- Closes the lower end of a three-pole switch base around its cables.
- Datum: centre of the mounting plate's face; X across, Y up, Z out (mm).
- The base ends at Y −127. It is 250 wide and its front is at Z 90.
- Between the base's sides a guard plate closes the front from Y −125 upward, 243.6 wide, Z 88 to 90; the cover's front runs up to it.
- Base floor: Z 28 to 30.5, free at its edge.
- Phase walls at X ±41 carry beads 5 thick, from Y −127 to −116.1, to hook behind at Z 54.
- Cables leave downward at X 0 and ±82. The largest lug palm is 46 wide; smaller cables need smaller openings, made on site without a saw.
- Comes off with a screwdriver; no loose fasteners.
- Indoor cabinet, flame-rated insulation.
- 20,000 a year.

This is a shallow tray, 251 mm wide and 5 mm deep, moulded in PA6-GF30 V0 with a straight pull.

Each cable entry is scored rather than open. Grooves 1 mm deep halve the 2 mm wall, so the fitter breaks out only what the cable needs: 28 mm wide for small cables, or 48 mm wide and 70 mm high for the 46 mm palm. The lines also cut the back rim, so an entry opens toward the plate and the cover can be fitted over cables already in place.

Pairs of lips straddle the base floor with 0.2 mm of play on each face and locate the cover in depth. Two tongues hook about 0.6 mm behind the beads. Windows in the wall beside them let the mould reach the barbs without a slide. Notches 1.5 mm deep at the sides take the screwdriver.

The part in CadQuery (millimetres):

```python
"""Bottom terminal cover."""

import cadquery as cq

PITCH = 82
MIDDLE = 132
POLES = (-PITCH, 0, PITCH)
SIDES = (-1, 1)
WALL, THIN, PLAY, DRAFT = 2.5, 2, 0.2, 0.5  # inside corners of the mouldings are sharp
BASE_Y = (-127, 126)
RIM = 90
FLOOR = (28, 30.5)
CLIP_Y, CLIP_Z, CLIP_W, BEAD_T = -116, 54, 8, 5  # the bottom cover hooks behind beads on the phase walls
FACE_X = 121.8
LOWER_Y = (-125, -40)
CAP_X = 125.5
CAP_Z = 70
PRY_Z = ((52, 61), (67, 77))
PRY_DEEP = 1.5
LIP_X = 27
LIP_W = 4
BARB = 0.8
SCORE_X, SCORE_Z, SCORE_W, SCORE_DEEP = (14, 21), (36, 49, 61), 1, 1
LUG_ENTRY = 48


def about(middle, size):
    return middle - size / 2, middle + size / 2


def box(xs, ys, zs):
    return cq.Workplane("XY", origin=(xs[0], ys[0], zs[0])).box(
        xs[1] - xs[0], ys[1] - ys[0], zs[1] - zs[0], centered=False
    )


def scores(xs):
    """Break-out lines of the three cable entries, narrow and wide, in X and Z."""
    lines = cq.Sketch()
    for x, z in zip(xs, (SCORE_Z[-1] + SCORE_W / 2, CAP_Z)):
        lines = lines.push([(p + s * x, z / 2) for p in POLES for s in SIDES]).rect(SCORE_W, z).reset()
    for x, z in zip((xs[1], xs[0], xs[0]), SCORE_Z):
        lines = lines.push([(p, z) for p in POLES]).rect(2 * x, SCORE_W).reset()
    return lines


ys, inner = (-MIDDLE, THIN - MIDDLE), CAP_X - THIN
side = (PITCH + BEAD_T) / 2

cap = (
    cq.Workplane("XZ", origin=(0, BASE_Y[0], 0))
    .center(0, RIM / 2)
    .rect(2 * CAP_X, RIM)
    .extrude(BASE_Y[0] - ys[0], taper=DRAFT)
    .cut(box((-inner, inner), (ys[1], BASE_Y[0]), (THIN, RIM - THIN)))
    .union(box((-FACE_X, FACE_X), (BASE_Y[0], LOWER_Y[0] - 0.3), (RIM - THIN, RIM)))
)
for zs in PRY_Z:  # notches for a screwdriver
    cap = cap.cut(box((-MIDDLE, MIDDLE), (BASE_Y[0] - PRY_DEEP, BASE_Y[0]), zs))
cap = cap.union(box((-inner, inner), (ys[1], ys[1] + 1.5), (RIM - 11, RIM - THIN)))
cap = cap.cut(box((-MIDDLE, MIDDLE), (ys[0], ys[0] + 1.5), (RIM - 9, RIM)))

# they part the back rim too
lines = (
    scores((SCORE_X[0], LUG_ENTRY / 2))
    .push([(x, CAP_Z) for x in POLES])
    .rect(LUG_ENTRY + SCORE_W, SCORE_W)
    .reset()
)
for start, end in ((ys[0] + SCORE_DEEP, ys[0]), (BASE_Y[0], ys[1])):
    cap = cap.cut(cq.Workplane("XZ", origin=(0, start, 0)).placeSketch(lines).extrude(start - end))

# lips astride the base's floor, and barbed tongues beside its phase walls
lips = [sum(FLOOR) / 2 + s * (WALL / 2 + PLAY + THIN / 2) for s in SIDES]
cap = cap.union(
    cq.Workplane("ZX", origin=(0, ys[1], 0))
    .pushPoints([(z, x + s * LIP_X) for x in POLES for s in SIDES for z in lips])
    .rect(THIN, LIP_W)
    .extrude(BASE_Y[0] + 6 - ys[1], taper=DRAFT)
)
tongue = (
    cq.Workplane("XY", origin=(0, 0, CLIP_Z - CLIP_W / 2))
    .polyline([
        (side + 1.8, ys[1]),
        (side + 1.4, CLIP_Y + 3),
        (side + 0.3, CLIP_Y + 3),
        (side - BARB, CLIP_Y + 0.5),
        (side - BARB, CLIP_Y),
        (side, CLIP_Y),
        (side + 0.1, ys[1]),
    ])
    .close()
    .extrude(CLIP_W)
)
window = box((side - THIN, side + 0.1), ys, about(CLIP_Z, CLIP_W))
cap = cap.union(tongue).union(tongue.mirror("YZ"))
cap = cap.cut(window).cut(window.mirror("YZ"))

result = cap
```
